When the user of our wearable seat sits, this strut stops the knee. Its head turns with a 12 mm pin, our datum, in a pocket 30.7 mm wide and 9.6 mm in radius. Its foot, 90 mm below, slides in a channel: a round rear wall of at least 17.6 mm radius, centred 1 mm ahead of the foot's line, and two ribs at x ±14.7, 13.6 mm ahead of it.

It must land on a selector in two ways:

- **Low seat:** on a flat deck 94.4 mm below the pin, the strut leaning 3.6°. A hole 12.2 × 14.3 mm, from 4.7 to 19 mm behind the pin, leaves 30 mm free below the deck.
- **High seat:** in an 80° V notch across the leg, its edge 4.5 mm behind and 122 mm below the pin.

The push is 4.2 kN, and 8.4 kN for a moment. Quantity: 40,000 a year, outdoors.

Two landings at different depths ask for two ends on one piece: broad shoulders for the deck, and a narrower peg that goes on to the notch. The peg is 11.6 mm wide and 12 mm deep, so it drops through the hole with at least 0.3 mm a side. It ends in an 80° wedge with a 0.8 mm edge radius, which centres itself in the notch.

The load is almost pure compression, which PA6-GF30 carries well. The mould parts at a central web 3.6 mm thick, and crossed ribs of 2.2 mm stand on both sides of it, so the section stays wide without thick lumps that would sink. The peg is cored by a slot from each side for the same reason.

The head is 30.2 mm wide. Its bore is reamed to grip the pin, at 4,200 / (12 × 30.2) = 12 MPa. The back is round to follow the channel, and the lower front edge slopes to lead the foot past the ribs.

The part in CadQuery (millimetres):

```python
"""Knee strut, drawn from its own pin down: x across the leg, y forward, z up.

STRUT_PIN, SLIDER_Y, WEDGE_Y and SELECTOR_Z are counted from the knee's pin instead.
"""

from math import asin, atan2, cos, degrees, radians, sin, sqrt, tan
import cadquery as cq

SHANK_LEAN = 8
DRAFT = 1
CORE_DRAFT = 0.5
LEAD_IN = 0.5
KNEE_STOPS = (47, 75)  # the two sitting angles, from the standing pose
STRUT_PIN_D = 12
STRUT_PIN = (-29, 34)
STRUT_LENGTH, SLIDER_Y = 90, -43
STRUT_HEAD_R, STRUT_HEAD_W = 9.3, 30.2
STRUT_ROWS, STRUT_CORNER = [(-2, 8.9, 8.6), (-22, 11, 10.2), (-STRUT_LENGTH, 16.2, 15.8), (-STRUT_LENGTH - 8, 14.6, 14.8)], 4.8  # z, back, front
STRUT_PITCH, STRUT_RIB, STRUT_WEB = 10.5, 2.2, 3.6
STRUT_SPINE, LATTICE_TOP = 1.8, -14
GATE_PAD = 4  # a flat for the gate
NECK_HALF, NECK_Z, NECK_R = 6, (-15.8, -5), 9
PEG_Y, PEG_W, PEG_SLOT, PEG_SLOT_Z = (-12.5, -0.5), 11.6, 2.6, (-117, -93)  # it lands at the first sitting angle
PEG_LEAD = (-118, 20)  # below this level its sides slope in at this angle
WEDGE_HALF, WEDGE_Y, WEDGE_TIP = 40, -49, 0.8  # half its angle, where it lands, and the radius of its edge
SELECTOR_Z = (-138, -119)
INNER_R = 15


def slope(angle):
    return tan(radians(angle))


def turned(point, angle):
    a = radians(angle)
    return (point[0] * cos(a) - point[1] * sin(a), point[0] * sin(a) + point[1] * cos(a))


def outline(points, x=0):
    """A polygon in the side view, at x."""
    return cq.Workplane("YZ", origin=(x, 0, 0)).polyline(points).close()


def oblong(ys, zs):
    return outline([(ys[0], zs[0]), (ys[1], zs[0]), (ys[1], zs[1]), (ys[0], zs[1])])


def both_ways(half):
    """Widest at the middle plane, where the mould parts."""
    return half.union(half.mirror("YZ"))


def d_section(r, front, corner, y=0, z=0, peak=0):
    """Round behind and square in front, about (0, y) at height z; peak is the draft of the front."""
    side = r - front * slope(DRAFT)
    shoulder = cq.Vector(side, front - side * slope(peak), 0)
    back = (cq.Vector(r, 0, 0) - shoulder).normalized()
    inward = (cq.Vector(0, front, 0) - shoulder).normalized()
    reach = corner / tan(back.getAngle(inward) / 2)
    p, q = shoulder + back * reach, shoulder + inward * reach
    return (
        cq.Workplane("XY", origin=(0, y, z))
        .moveTo(-r, 0)
        .threePointArc((0, -r), (r, 0))
        .lineTo(p.x, p.y)
        .tangentArcPoint((q.x, q.y), relative=False)
        .lineTo(0, front)
        .lineTo(-q.x, q.y)
        .tangentArcPoint((-p.x, p.y), relative=False)
        .close()
        .val()
    )


def pin_bore(d, length):
    """The seat of a grooved pin, along x through the origin, with a lead-in at both mouths."""
    r, end = d / 2, length / 2
    half = [(end - LEAD_IN, r), (end + LEAD_IN, r + 2 * LEAD_IN), (end + LEAD_IN, 0)]
    return (
        cq.Workplane("XY")
        .polyline(half + [(-x, y) for x, y in half[::-1]])
        .close()
        .revolve(360, (0, 0, 0), (1, 0, 0))
    )


def strut_place(bend):
    """The strut's place in its channel, counted from the knee's pin, at that bend of the knee."""
    y, z = turned(STRUT_PIN, SHANK_LEAN + bend)
    return cq.Location((0, y, z), (1, 0, 0), -degrees(asin((y - SLIDER_Y) / STRUT_LENGTH)))


def landing(bend):
    """The selector's top as the strut meets it at that bend."""
    return strut_place(bend).inverse * cq.Location((0, 0, SELECTOR_Z[1]))


def strut_cells(outer, least=3):
    """The diamonds between the crossed ribs; their rows follow the strut's back."""
    (z1, back1, front1), (z2, back2, front2) = STRUT_ROWS[1:3]
    lean = degrees(atan2(back2 - back1, z1 - z2))
    corners = [
        (STRUT_SPINE + 1 - back1, LATTICE_TOP),
        (STRUT_SPINE - back2, z2 - 0.5),
        (front2 - STRUT_RIB, z2 - 0.5),
        (front1 - STRUT_RIB, z1),
        (front1 - STRUT_RIB - 0.5, LATTICE_TOP),
    ]
    field = cq.Face.makeFromWires(outline(corners, -outer).val())
    ys, zs = zip(*[turned(corner, lean) for corner in corners])
    y, z = turned((STRUT_SPINE + 0.1 - back1, z1), lean)
    crossing = (y + STRUT_PITCH / 2 - STRUT_RIB / sqrt(2), z + 1.5)
    step, half = STRUT_PITCH / 2, STRUT_PITCH / 2 - STRUT_RIB / sqrt(2)
    cells = []
    for i in range(int((min(ys) - crossing[0]) / step) - 1, int((max(ys) - crossing[0]) / step) + 2):
        for k in range(int((min(zs) - crossing[1]) / step) - 1, int((max(zs) - crossing[1]) / step) + 2):
            if (i + k) % 2:
                y, z = crossing[0] + i * step, crossing[1] + k * step
                diamond = [turned(p, -lean) for p in ((y - half, z), (y, z - half), (y + half, z), (y, z + half))]
                cell = field.intersect(cq.Face.makeFromWires(outline(diamond, -outer).val()))
                cells += [cq.Face.makeFromWires(face.outerWire()) for face in cell.Faces() if face.Area() > least]
    depth = cq.Vector(outer - STRUT_WEB / 2, 0, 0)
    solids = [cq.Solid.extrudeLinear(cell, depth, CORE_DRAFT) for cell in cells]
    return cq.Workplane(obj=cq.Compound.makeCompound(solids))


def wedge(y, tip):
    """The side view of the peg's end, with the edge at y."""
    edge, high = SELECTOR_Z[1] - (PEG_Y[1] - PEG_Y[0]) / 2 / slope(WEDGE_HALF), 60
    a = radians(WEDGE_HALF)
    dy, dz = tip * cos(a), tip / tan(a) * cos(a)
    return (
        cq.Workplane("YZ")
        .moveTo(y - dy, edge + dz)
        .threePointArc((y, edge + tip / sin(a) - tip), (y + dy, edge + dz))
        .lineTo(y + high * tan(a), edge + high)
        .lineTo(y - high * tan(a), edge + high)
        .close()
    )


def make_peg():
    peg = both_ways(oblong(PEG_Y, (-STRUT_LENGTH - 40, -STRUT_LENGTH)).extrude(PEG_W / 2, taper=CORE_DRAFT))
    low, wide = PEG_LEAD[0] - PEG_W / 2 / slope(PEG_LEAD[1]), 20
    high = low + wide / slope(PEG_LEAD[1])
    lead = cq.Workplane("XZ").polyline([(0, low), (wide, high), (-wide, high)]).close().extrude(40, both=True)
    end = both_ways(wedge(WEDGE_Y, WEDGE_TIP).extrude(PEG_W, taper=CORE_DRAFT))
    return peg.intersect(lead).intersect(end.val().moved(strut_place(KNEE_STOPS[0]).inverse))


def make_neck(outer):
    """Two cells under the head."""
    y1, y2 = STRUT_RIB / 2, NECK_HALF
    middle = (y1 + y2) / 2
    cell = (
        cq.Workplane("YZ", origin=(-outer, 0, 0))
        .moveTo(y1, NECK_Z[0])
        .lineTo(y2, NECK_Z[0])
        .lineTo(y2, -sqrt(NECK_R**2 - y2**2))
        .threePointArc((middle, -sqrt(NECK_R**2 - middle**2)), (y1, -sqrt(NECK_R**2 - y1**2)))
        .close()
        .extrude(outer - STRUT_WEB / 2, taper=DRAFT)
    )
    return cell.union(cell.mirror("XZ"))


def make_knee_strut():
    z2, _, front2 = STRUT_ROWS[2]
    sections = [
        d_section(INNER_R, front + back - INNER_R, min(STRUT_CORNER, 0.7 * (front + back - INNER_R)), INNER_R - back, z, DRAFT)
        for z, back, front in STRUT_ROWS
    ]
    strut = cq.Workplane(obj=cq.Solid.makeLoft(sections, True))

    # the shoulders, which land beside the selector's hole
    wide, high = 20, 120
    rise = wide * slope(1.2 * CORE_DRAFT)
    above = (
        cq.Workplane("XZ")
        .polyline([(0, 0), (wide, rise), (wide, high), (-wide, high), (-wide, rise)])
        .close()
        .extrude(100, both=True)
    )
    strut = strut.intersect(above.val().moved(landing(KNEE_STOPS[1])))

    # a lead-in past the guide ribs
    nose = outline([(front2 - 8, z2 - 9), (front2 + 1, z2 - 9), (front2 + 1, z2 - 0.8), (front2 - 8, z2 - 4.6)])
    strut = strut.cut(nose.extrude(INNER_R + 1, both=True))

    strut = strut.union(make_peg())
    pad = oblong((front2 - 1.5, front2 + 0.2), (z2, z2 + GATE_PAD)).extrude(GATE_PAD / 2, taper=DRAFT)
    strut = strut.union(both_ways(pad))
    head = cq.Workplane("YZ").circle(STRUT_HEAD_R).extrude(STRUT_HEAD_W / 2, taper=DRAFT)
    strut = strut.union(both_ways(head))

    # pockets that come from both sides, and end at the web
    outer = INNER_R + 0.5
    slot = (
        cq.Workplane("YZ", origin=(-outer, sum(PEG_Y) / 2, sum(PEG_SLOT_Z) / 2))
        .placeSketch(cq.Sketch().rect(PEG_SLOT, PEG_SLOT_Z[1] - PEG_SLOT_Z[0]).vertices().fillet(1))
        .extrude(outer - STRUT_WEB / 2, taper=CORE_DRAFT)
    )
    for pocket in (strut_cells(outer), make_neck(STRUT_HEAD_W / 2 + 0.5), slot):
        strut = strut.cut(pocket).cut(pocket.mirror("YZ"))

    return strut.cut(pin_bore(STRUT_PIN_D, STRUT_HEAD_W))


result = make_knee_strut()
```
